- Inner half of the swinging arm that drives a robot vacuum's left wheel.
- Datum: the motor's axis at its face. Places are (rearward, up) in mm.
- Motor: 24.4 mm can running inboard; two M3 holes 17 mm apart, one above the other.
- The arm swings 29° down about this axis, in a 28.2 mm bore 20 to 24.5 mm inboard.
- Three 2 mm gear pins at (9.1, −4.2), (21.2, 2.8), (36.5, −4.2), starting 0.9 mm outboard. Greased gears run 3.3 to 11.2 mm outboard; the other half begins at 7.7. Three 2.6 mm thread-forming screws hold it, at (19, −13.5), (36.5, 13.2) and (10, 12.5).
- Wheel shaft at (52, 0) in an 11 mm bush, from 4 mm inboard to 3 mm outboard; the overhung wheel puts up to 190 N on it.
- A spring pulls 8.4 N on a 2 mm pin at (4, 27).
- A switch lever from (6.2, 21.4) to (13.4, 6.0) must trip at two thirds of the swing.
- 100,000 a year.

Letting the arm swing about the motor saves a separate pivot. A sleeve round the can, 28.3 mm at its root and 27.8 mm at its end, turns in the housing's bore with about 0.4 mm of play. Acetal suits that: it slides dry, bears grease and holds the pins without bushes.

Only the wheel shaft gets a bush, pressed into a 10.9 mm hole in a 15 mm boss. The hole is 6 mm long, and its lead-in leaves about 4 mm that bears on the bush. There 190 N on 11 x 4 mm is 4.3 MPa, still little for acetal.

Floor and walls are 2 mm thick. A lip 1 mm high runs inside the joint and keeps the grease in. Each pin stands 2.25 mm deep in its seat. A thin horn reaches up to the spring's pin, and the other half holds the pin's far end.

A cam on the sleeve, 18 mm from the axis, swings down against the lever and trips it. Sleeve, boss and cam all point inboard, so the mould opens at the joint, all but at the horn. There the outboard steel reaches down to the horn's face, 2 mm from the datum, and a wall that leaned like the rest of the case would trap that steel by 0.1 mm. So the stretch of wall above the horn leans 1° the other way: it stands out 0.25 mm further than the rest at its foot and 0.05 mm at the joint. Its ends slope by 4°, because the mould's halves meet there.

The part in build123d (millimetres):

```python
"""Left gearcase."""

from functools import cache
from math import acos, asin, atan2, cos, degrees, dist, radians, sin, tan
from build123d import *

ADD = Mode.ADD
CUT = Mode.SUBTRACT
KEEP = Mode.INTERSECT
ASIDE = Mode.PRIVATE


def polar(r, angle, at=(0, 0)):
    return at[0] + r * cos(radians(angle)), at[1] + r * sin(radians(angle))


def heading(a, b):
    return degrees(atan2(b[1] - a[1], b[0] - a[0]))


def centres(mesh):
    module, pinion, wheel = mesh
    return module * (pinion + wheel) / 2


def tip_radius(mesh):
    module, _, wheel = mesh
    return module * (wheel / 2 + 1 - SHIFT)


THIN = 2.0
DRAFT, FINE = 1.0, 0.6  # degrees on walls; on ribs, bosses and deep pockets
SHUT = 4  # degrees where the mould's halves meet
PILOT = {2.2: 1.8, 2.6: 2.15, 2.9: 2.4}  # cored holes for thread-forming screws
CASE_COVE = 0.8
SHIFT = 0.4
CASE_SPLIT, CASE_TOP = 7.7, 14
LOW, HIGH = (3.3, 7.5), (7.9, 11.2)  # the two planes that gears run in
GEAR_PIN, PIN_Z, PIN_PLAY = (2, 11.8), 0.9, 0.4  # needle rollers, which are up to 0.27 shorter and never longer
GEAR_ROOM = 0.5
PINION_TEETH = 10
PINION_MODULE = 0.5
BUSH_D, BUSH_Z = 11, (-4, 3)
CAN_D = 24.4
MOTOR_HOLES = 17
ARM, DROP = 52, 29
AXLE = (ARM, 0)
WHEEL_TRAIN = [(PINION_MODULE, PINION_TEETH, 30), (0.5, 14, 42), (0.7, 13, 35), (0.7, 13, 33)]  # module, pinion, wheel: 61.5 to 1
FIRST = polar(centres(WHEEL_TRAIN[0]), -25)
SECOND = polar(centres(WHEEL_TRAIN[1]), 30, FIRST)
SPAN, THIRD_A, THIRD_B = dist(SECOND, AXLE), centres(WHEEL_TRAIN[2]), centres(WHEEL_TRAIN[3])
THIRD = polar(THIRD_A, heading(SECOND, AXLE) - degrees(acos((THIRD_A**2 + SPAN**2 - THIRD_B**2) / (2 * THIRD_A * SPAN))), SECOND)
WHEEL_SHAFTS = [(0, 0), FIRST, SECOND, THIRD, AXLE]
WHEEL_MOTOR_TURN = 90
ARM_SCREWS = [(19, -13.5), (36.5, 13.2), (10, 12.5)]
SLEEVE_R = 14.2
HORN = (4, 27)
HOUSING_Z = (-22, 16.7)
LIFT_ANGLE = 40
CAM_ANGLE, CAM_R = LIFT_ANGLE + DROP + 9, 18  # trips it at two thirds of the drop, and takes the tip 3 in


def circle(at, r):
    with BuildSketch(mode=ASIDE) as sketch:
        with Locations(at):
            Circle(r)
    return sketch.sketch


def outline(points):
    """A polygon; a third number rounds that corner."""
    with BuildSketch(mode=ASIDE) as sketch:
        with BuildLine():
            Polyline(*[p[:2] for p in points], close=True)
        make_face()
        for x, y, *r in points:
            if r:
                fillet(sketch.vertices().sort_by_distance((x, y, 0))[0], r[0])
    return sketch.sketch


def hull(circles, grow=0):
    """The belt line round circles (x, y, r) that are listed anticlockwise."""
    ring = [((x, y), r + grow) for x, y, r in circles]
    ways = [heading(a, b) - 90 + degrees(asin((ra - rb) / dist(a, b))) for (a, ra), (b, rb) in zip(ring, ring[1:] + ring[:1])]
    with BuildSketch(mode=ASIDE) as sketch:
        with BuildLine():
            for k, (at, r) in enumerate(ring):
                come, go, (to, reach) = ways[k - 1], ways[k], ring[(k + 1) % len(ring)]
                ThreePointArc(polar(r, come, at), polar(r, come + (go - come) % 360 / 2, at), polar(r, go, at))
                Line(polar(r, go, at), polar(reach, go, to))
        make_face()
    return sketch.sketch


def slab(sketch, z0, z1, draft=DRAFT, mode=ADD, on=Plane.XY):
    """Extrudes a sketch from height z0 to z1 of a plane; with draft it narrows toward z1."""
    way = on.z_dir * (1 if z1 > z0 else -1)
    faces = [on.offset(z0) * face for face in sketch.faces()]
    extrude([f if f.normal_at().dot(way) > 0 else -f for f in faces], abs(z1 - z0), taper=draft, mode=mode)


def level(edges, *heights):
    return ShapeList(edge for edge in edges if any(all(abs((edge @ t).Z - z) < 1e-3 for t in (0, 0.5, 1)) for z in heights))


def corners(part, inside=True):
    """The edges at which two faces meet in a sharp hollow, or else in a ridge."""
    sides = {}
    for face in part.faces():
        for edge in face.edges():
            sides.setdefault(edge, []).append((face.normal_at(edge @ 0.5), edge % 0.5))
    sharp = lambda one, other: one[0].get_angle(other[0]) > 20 and (one[0].cross(other[0]).dot(one[1]) < 0) == inside
    return ShapeList(edge for edge, two in sides.items() if len(two) == 2 and sharp(*two))


def domed(sketch, z0, z1, r, draft=DRAFT, mode=ADD):
    """A slab whose edges are rounded, all but those at z0."""
    with BuildPart(mode=ASIDE) as block:
        slab(sketch, 0, abs(z1 - z0), draft)
        fillet(corners(block, False) - level(block.edges(), 0), r)
    add(Pos(0, 0, z0) * (block.part if z1 > z0 else block.part.mirror(Plane.XY)), mode=mode)


def cove(wall, floor, r, way=1):
    """The section of a fillet at the foot of a wall that rises (or hangs: way = -1) from a floor."""
    foot, back, top = floor - way * r / 20, floor - way * r, floor + way * 1.2 * r
    return [(wall - r, back), (wall + 1.2 * r, back), (wall + 1.2 * r, foot), (wall, foot, r), (wall, top), (wall - r, top)]


def posts(places, d, z0, z1, draft=FINE, mode=ADD, on=Plane.XY):
    """Round bosses, d across at z0 and narrowing toward z1."""
    length = abs(z1 - z0)
    with Locations(*[on.location * Pos(x, y, z0) * Rot(0 if z1 > z0 else 180, 0, 0) for x, y in places]):
        standing = dict(align=(Align.CENTER, Align.CENTER, Align.MIN), mode=mode)
        Cone(d / 2, d / 2 - length * tan(radians(draft)), length, **standing) if draft else Cylinder(d / 2, length, **standing)


def holes(places, d, z0, z1, draft=0, on=Plane.XY):
    posts(places, d, z0, z1, draft, CUT, on)


def pilots(places, screw, z0, z1, mode=CUT):
    """Cored holes for thread-forming screws that enter at z0, with a lead-in."""
    posts(places, PILOT[screw], z0, z1, FINE, mode)
    posts(places, PILOT[screw] + 0.6, z0, z0 + (0.5 if z1 > z0 else -0.5), 35, mode)


def turned(profile, start=0, arc=360, mode=ADD, at=(0, 0)):
    """Revolves an (r, z) profile about an upright axis."""
    revolve(Pos(*at) * Rot(0, 0, start) * (Plane.XZ * outline(profile)), Axis((*at, 0), (0, 0, 1)), arc, mode=mode)


ORIGIN = [(0, 0)]


def case_half(circles, upper, waisted=False):
    """One half of a gearcase round circles (x, y, r): the lower has a lip that keeps the grease in, the upper its rebate."""
    def block(grow, z0, z1, draft, mode):
        if not waisted:
            return slab(hull(circles, grow), z0, z1, draft, mode)
        for x, y, r in circles:
            posts([(x, y)], 2 * (r + grow), z0, z1, draft, mode)

    def hollow(z0, z1):
        for plan in [circle((x, y), r - THIN) for x, y, r in circles] if waisted else [hull(circles, -THIN)]:
            domed(plan, z0, z1, CASE_COVE, DRAFT, CUT)

    if upper:
        block(0, CASE_SPLIT, CASE_TOP, DRAFT, ADD)
        hollow(CASE_SPLIT, CASE_TOP - 1.8)
        block(-0.92, CASE_SPLIT, CASE_SPLIT + 1.2, 0, CUT)
    else:
        block(0, CASE_SPLIT, 0, DRAFT, ADD)
        block(-1.05, CASE_SPLIT, CASE_SPLIT + 1, 0, ADD)
        hollow(CASE_SPLIT + 1, THIN)


def pin_seats(places, upper, d=GEAR_PIN[0] + 0.05):
    face, wall, end = (HIGH[1] + 0.15, CASE_TOP - 1.8, PIN_Z + GEAR_PIN[1] + PIN_PLAY) if upper else (LOW[0] - 0.15, THIN, PIN_Z)
    posts(places, d + 2.6, wall, face, 5)
    holes(places, d, face, end)


def motor_holes(at, turn):
    return [polar(MOTOR_HOLES / 2, turn + a, at) for a in (0, 180)]


def motor_seat(at, turn, z0, z1):
    holes([at], 6.5, z0, z1)
    holes(motor_holes(at, turn), 3.2, z0, z1)


def bush_seat(at):
    posts([at], BUSH_D + 4, THIN, BUSH_Z[0], DRAFT)
    holes([at], BUSH_D - 0.1, BUSH_Z[0], THIN)
    holes([at], BUSH_D + 0.2, BUSH_Z[0], THIN - 3, 2.8)  # lead-in


def case_circle(at, mesh):
    return (*at, tip_radius(mesh) + GEAR_ROOM + THIN)


ARM_CIRCLES = [(0, 0, SLEEVE_R + 0.15), (*ARM_SCREWS[0], 4.6), case_circle(THIRD, WHEEL_TRAIN[2]), case_circle(AXLE, WHEEL_TRAIN[3]), (*ARM_SCREWS[1], 4.6), (*ARM_SCREWS[2], 4.6)]
HORN_CIRCLES = [(0, 8, 5), (8, 10, 5), (*HORN, 3.6)]


@cache
def make_left_gearcase():
    """The inner half. Its sleeve round the motor is the pivot, and carries the cam for the lift switch."""
    end = HOUSING_Z[0] + THIN + 0.2
    with BuildPart(mode=ASIDE) as stretch:  # the wall over the horn leans the other way, to let the outboard steel out
        slab(hull(ARM_CIRCLES, 0.15), THIN, CASE_SPLIT)
        slab(hull(HORN_CIRCLES, 1), CASE_SPLIT, THIN, SHUT, KEEP)
    with BuildPart() as part:
        add(stretch.part)  # before the case is hollowed
        case_half(ARM_CIRCLES, False)
        holes(ARM_SCREWS, 9, CASE_SPLIT + 1, CASE_SPLIT)
        posts(ARM_SCREWS, 6.4, THIN, CASE_SPLIT)
        slab(hull(HORN_CIRCLES), THIN, 0, 0)
        posts(ORIGIN, 2 * SLEEVE_R - 0.1, 0, HOUSING_Z[0] - 2.5)
        turned(cove(SLEEVE_R - 0.1, 0, CASE_COVE, -1), -75, 75 + CAM_ANGLE)
        posts([polar(SLEEVE_R - 3.1, -10)], 8.3, 0, end)
        slab(Rot(0, 0, CAM_ANGLE) * hull([(SLEEVE_R - 1.4, 0, 2), (CAM_R - 1.4, 0, 1.4)]), 0, end, FINE)
        holes(ORIGIN, CAN_D + 0.7, HOUSING_Z[0] - 2.5, 0, FINE)
        bush_seat(AXLE)
        fillet([edge for edge in level(corners(part), 0) if edge.is_closed], CASE_COVE)
        pin_seats(WHEEL_SHAFTS[1:4] + [HORN], False)
        motor_seat((0, 0), WHEEL_MOTOR_TURN, 0, LOW[0])
        pilots(ARM_SCREWS, 2.6, CASE_SPLIT, 0.95)
    return part.part


result = make_left_gearcase()
```
